- Job: turns the thin innermost shaft of a robot's wrist drive.
- Datum: rear face at z = 0, shaft axis.
- Shaft: 8 mm up to a 10 mm shoulder at z = 10. Its key is 2 x 2 mm, from z = 1 to 9, and stands 0.8 mm proud.
- Behind z = 0 sit a shim and a circlip.
- A polymer thrust washer, 10 x 18 x 1 mm, runs against the front at z = 10.
- Mating pinion: module 1.5, 22 teeth, 20°, centre distance 42 mm, face from z = 0 to 10.
- Room: radius 30 mm.
- Up to 2 N m both ways, close to 4,000 rpm, in fluid grease.
- Quantity: 300 a year.

Everything the wheel needs lies within 10 mm: the pinion's face, the key, and the distance from shim to shoulder. So it is a plain disc 10 mm thick with no hub. Both faces are flat, and the front one doubles as the thrust washer's track.

The centre distance asks for 34 teeth, 54 mm over the tips. Tooth load is only 2 / 0.0255 = 78 N. The key is the tight spot. At 4 mm radius it carries 500 N on 0.8 x 6 mm, about 104 MPa, which steel bears.

I turn it from 16MnCr5, broach the keyway, hob the teeth 0.06 mm thin for play, and case-harden for wear. The small bore is ground last, because it sets how true the teeth run.

CAD program (build123d, mm):

```python
"""Twist wheel."""

import math
from collections import namedtuple
from build123d import *

TIGHT = 0.01
PITCH = {3: 0.5, 4: 0.7, 5: 0.8, 6: 1, 8: 1.25, 10: 1.5, 12: 1.75, 16: 2}
TAP_DRILL = {3: 2.5, 4: 3.3, 5: 4.2, 6: 5, 8: 6.8, 10: 8.5, 12: 10.2, 16: 14}
Seat = namedtuple("Seat", "name floor d depth lead spigot", defaults=(0, 0))
Land = namedtuple("Land", "name floor depth outline fit", defaults=(None, False))


def facing_z(z, way=1, x=0, y=0):
    return Plane((x, y, z), (1, 0, 0), (0, 0, way))


def polar(radius, angle):
    return radius * math.cos(math.radians(angle)), radius * math.sin(math.radians(angle))


def rounded(points, plane=Plane.XY):
    """A polygon; a third number on a point is the radius of that corner."""
    with BuildSketch(plane) as sketch:
        Polygon(*[p[:2] for p in points], align=None)
        for x, y, radius in (p for p in points if len(p) == 3):
            fillet(sketch.vertices().sort_by_distance((x, y, 0))[0], radius)
    return sketch.sketch


def oblong(w, h, radius, plane=Plane.XY):
    with BuildSketch(plane) as sketch:
        RectangleRounded(w, h, radius)
    return sketch.sketch


def spun(points, axis=Plane.XY):
    """A body of revolution through (radius, height) points."""
    with BuildPart() as body:
        revolve(rounded(points, Plane(axis.origin, axis.x_dir, -axis.y_dir)).faces(), Axis(axis.origin, axis.z_dir))
    return body.part


def chamfered(points):
    """A turned profile; a third number on a point is the chamfer of that corner."""
    profile = []
    for before, point, after in zip([points[-1], *points], points, [*points[1:], points[0]]):
        ends = [Vector(point[:2]) + (Vector(p[:2]) - Vector(point[:2])).normalized() * point[2] for p in (before, after)] if len(point) == 3 else [Vector(point)]
        profile += [(end.X, end.Y) for end in ends]
    return profile


def prism(sketch, way):
    with BuildPart() as body:
        extrude(sketch, Vector(way).length, Vector(way).normalized())
    return body.part


def lead_of(holes):
    return holes.fine or PITCH[holes.d]


def drill_size(holes):
    if holes.kind == "tap":
        return holes.d - holes.fine if holes.fine else TAP_DRILL[holes.d]
    return round(holes.d - 0.2, 1) if holes.kind in ("ream", "gauge") else holes.d


def drill_depth(holes):
    return holes.depth + (2.5 * lead_of(holes) if holes.kind == "tap" else 1.5 if holes.kind == "ream" else 0)


def cutters(cuts):
    """The solids that a list of seats, lands and holes takes away."""
    solids = []
    for cut in cuts:
        if isinstance(cut, Land):
            solids.append(prism(cut.floor * (cut.outline or oblong(2000, 2000, 1)), cut.floor.z_dir * cut.depth))
        elif isinstance(cut, Seat):
            r, s, h, c = cut.d / 2, cut.spigot / 2, cut.depth, cut.lead
            top = [(r, h), (s, h)] if not c else [(r, h), (s - c, h), (s, h - c)] if s else [(r, h - c), (r + c, h), (0, h)]
            solids.append(spun([(s, 0), (r, 0), *top], cut.floor))
        else:
            r, core, deep = cut.d / 2, drill_size(cut) / 2, drill_depth(cut)
            step = [(core, -cut.depth), (core, -deep)] if deep > cut.depth else []
            tip = core * math.tan(math.radians({"spot": 0, "gauge": 31}.get(cut.kind, 20)))
            hole = spun([(0, 1), (r, 1), (r, -cut.depth), *step, (0, -deep - tip)])
            solids += [cut.face.location * Pos(*p) * hole for p in cut.points]
    return solids


def cored(skin, room):
    with BuildPart() as casting:
        add(skin)
        add(room, mode=Mode.SUBTRACT)
    return casting.part


def turned(profile, cuts=()):
    with BuildPart() as piece:
        with BuildSketch(Plane.XZ):
            Polygon(*chamfered(profile), align=None)
        revolve(axis=Axis.Z)
        if cuts:
            add(cutters(cuts), mode=Mode.SUBTRACT)
    return piece.part


BEARINGS = {688: (8, 16, 5), 6700: (10, 15, 4), 6800: (10, 19, 5), 6804: (20, 32, 7), 6805: (25, 37, 7), 6903: (17, 30, 7)}
PRESSURE, BACKLASH = math.radians(20), 0.06  # each gear's teeth are this much thinner
KEY_RISE = {2: 1, 3: 1.4, 5: 2.3, 6: 2.8, 8: 3.3}  # depth of the keyway in the hub, by the key's width
WRIST_MODULE, WRIST_TEETH, WRIST_FACE = 1.5, (22, 34), 10
Gear = namedtuple("Gear", "profile module teeth low high bore key cuts", defaults=(0, ()))


def involute(angle):
    return math.tan(angle) - angle


def half_tooth(module, pitch_radius, radius):
    """Half the angle of a tooth at a radius, in degrees."""
    roll = math.acos(min(pitch_radius * math.cos(PRESSURE) / radius, 1))
    return math.degrees((math.pi * module / 2 - BACKLASH) / (2 * pitch_radius) + involute(PRESSURE) - involute(roll))


def tooth_gap(module, teeth):
    pitch = module * teeth / 2
    root, tip = pitch - 1.25 * module, pitch + 1.1 * module
    foot = max(root, pitch * math.cos(PRESSURE))
    radii = [foot + (tip - foot) * t for t in (0, 0.15, 0.4, 0.7, 1)]
    with BuildSketch() as gap:
        with BuildLine():
            flanks = [[polar(r, side * (180 / teeth - half_tooth(module, pitch, r))) for r in (root, *radii)] for side in (1, -1)]
            for flank in flanks:
                Spline(*flank[1:])
                if foot > root:
                    Line(*flank[:2])
            ThreePointArc(flanks[0][0], (root, 0), flanks[1][0])
            ThreePointArc(flanks[0][-1], (tip, 0), flanks[1][-1])
        make_face()
    return gap.sketch


def keyway(bore, key, start=-100):
    return prism(rounded([(0, -key / 2), (bore / 2 + KEY_RISE[key], -key / 2), (bore / 2 + KEY_RISE[key], key / 2), (0, key / 2)], facing_z(start)), (0, 0, 200))


def toothed(blank, module, teeth, low, high):
    with BuildPart() as wheel:
        add(blank)
        with BuildSketch(facing_z(low)):
            with PolarLocations(0, teeth, 180 / teeth):
                add(tooth_gap(module, teeth))
        extrude(amount=high - low, mode=Mode.SUBTRACT)
    return wheel.part


WHEEL_TIP = WRIST_MODULE * (WRIST_TEETH[1] / 2 + 1)
WHEEL_SEAT = BEARINGS[6903][1] - TIGHT
WHEEL_RIM = [(WHEEL_TIP, 0, 0.5), (WHEEL_TIP, WRIST_FACE, 0.5)]
WHEELS = {axis: Gear(profile, WRIST_MODULE, WRIST_TEETH[1], 0, WRIST_FACE, bore, key) for axis, bore, key, profile in (
    ("twist", 8, 2, [(4, 0, 0.3), *WHEEL_RIM, (4, WRIST_FACE, 0.3)]),
    ("bend", 17, 3, [(8.5, 0, 0.3), *WHEEL_RIM, (13, WRIST_FACE), (13, 13.5, 0.5), (10.5, 13.5), (10.5, 14), (8.5, 14, 0.3)]),
    ("roll", 24.5, 3, [(12.25, 7), (WHEEL_SEAT / 2, 7), (WHEEL_SEAT / 2, 0, 0.5), *WHEEL_RIM, (16, WRIST_FACE), (16, 19.5, 0.5), (14.4, 19.5), (14.4, 20), (12.25, 20, 0.3)]))}
gear = WHEELS["twist"]

wheel = toothed(turned(gear.profile, gear.cuts), gear.module, gear.teeth, gear.low, gear.high)

result = cored(wheel, keyway(gear.bore, gear.key)) if gear.key else wheel
```
